The truck's 198 kg battery rolls in sideways from either end of its bay, and two guides, one along each long side, keep it on its rollers. I need that guide; we use 300 a year.

Take the bay floor and the battery's centre line as datum. The battery is 645 long and 196 wide, with its underside 32 above the floor. The guide's inner face is 101 from the centre line. Six rollers lie across the bay at 120 pitch, the outer ones 300 from the middle. Their 10 mm spindles have their axes 17 above the floor and end 109 from the centre line. The guides carry them, and the rollers must lift out upward. The bay is 790 long between its side openings, which reach 120 either side of the centre line.

One spindle end can see 1 kN as the battery enters. Braking pushes the battery's foot sideways with 0.8 kN. The steel floor is welded work.

The guide has to carry spindles, steer the battery in and hold its foot, so one folded strip does all three. It is 5 mm S235, laser-cut, folded at both ends and welded to the floor.

It stands 56 high, which laps the battery's lower edge by 24 mm. If the 0.8 kN acts at the top edge, the foot bends at 800 x 56 / (670 x 25 / 6) = 16 MPa.

Six slots, 10.5 wide and open at the top, take the 10 mm spindles. Their round ends lie 12 above the floor, which sets the axes at 17, and the rollers drop in after painting.

The straight part is 670 long. Beyond it each end runs 45 further and turns out by 12, so a battery that arrives askew is led in. The whole is 760 long, inside the 790 bay, and the lead-ins stay within the side openings.

The model, in CadQuery:

```python
"""Battery guide. One side of the roller bed; it leads the battery in, and keeps its foot when the truck brakes. Its origin is on the floor, in its inner face."""

import math

import cadquery as cq

WALL = 5
BAY_FLOOR = 144
BED_SPINDLE = 10
BED_X = range(-300, 301, 120)
BED_Z = BAY_FLOOR + 17
BATTERY_GUIDE = (335, 56)
GUIDE_FLARE = (45, 12)


def both_sides(points):
    """A right-hand run of points, and its mirror image back again."""
    return [*points, *((-x, y) for x, y in reversed(points))]


(half, height), (run, rise) = BATTERY_GUIDE, GUIDE_FLARE
flare = math.atan2(rise, run)
section = both_sides([
    (half, 0),
    (half + run, rise),
    (half + run - WALL * math.sin(flare), rise + WALL * math.cos(flare)),
    (half - WALL * math.tan(flare / 2), WALL),
])

guide = (
    cq.Workplane("XY")
    .polyline(section).close()
    .extrude(height)
    .edges("|Z").edges(">>Y[1]").fillet(WALL)  # inside of the bends
    .edges("|Z").edges("<Y").fillet(2 * WALL)  # outside of the bends
)

slots = (
    cq.Workplane("XZ")
    .pushPoints([(x, height) for x in BED_X])
    .slot2D(2 * (BAY_FLOOR + height - BED_Z) + BED_SPINDLE, BED_SPINDLE + 0.5, 90)
    .extrude(-WALL)
)

result = guide.cut(slots)
```
